An inductive limit switch on a travelling bridge needs a steel target on the fixed beam. The switch is 12 mm across, senses steel up to 4 mm away, and passes with its face 8.4 mm above the beam's flat top.

It must trip 5 mm past the end of the bridge's stroke, and stay tripped for as long as the bridge can still move. The end buffers begin 102 mm past the stroke and are 50 mm long. If the signal returned in that stretch, the control could drive on into the stop. Across the travel there are 12 mm free on either side of the switch's line. Nothing may stand up into the switch's path. The target carries no load. Two per robot, in a dry hall.

The length follows from the overrun. The bridge can go at most 102 + 50 = 152 mm past its stroke, and the target starts at 5 mm. A bar 200 mm long ends at 205 mm, so the switch is still fully covered with the buffers pressed flat.

Stock flat of 15.9 x 6.35 mm suits the rest. It leaves a 2 mm gap under the switch, half its range, and is 2 mm wider than the switch's face on each side.

I saw it from S235, which an inductive switch sees well, and blacken it. Two countersunk M5 screws, 15 mm from the ends, keep their heads below the surface and out of the switch's way.

The model, in CadQuery:

```python
"""Long flag."""

import cadquery as cq

T6 = 6.35
CLEAR = {5: 5.5, 6: 6.6, 8: 9, 10: 11, 12: 13.5, 16: 18, 20: 22}  # clearance holes, ISO 273 medium, but M16 is 0.5 wider
SINK = {5: 11.2, 10: 22.4}  # countersinks, ISO 10642


def pair(size, middle=0):
    return [middle - size, middle + size]


def flag_holes(length):
    return pair(length / 2 - 15)


LONG_FLAG_L = 200
FLAG_W = 15.875
length = LONG_FLAG_L
width = FLAG_W
thickness = T6
holes = flag_holes(LONG_FLAG_L)
screw = 5

result = (
    cq.Workplane("XY")
    .box(length, width, thickness, centered=(True, True, False))
    .faces(">Z")
    .workplane(origin=(0, 0, thickness))
    .pushPoints([(x, 0) for x in holes])
    .cskHole(CLEAR[screw], SINK[screw], 90)
)
```
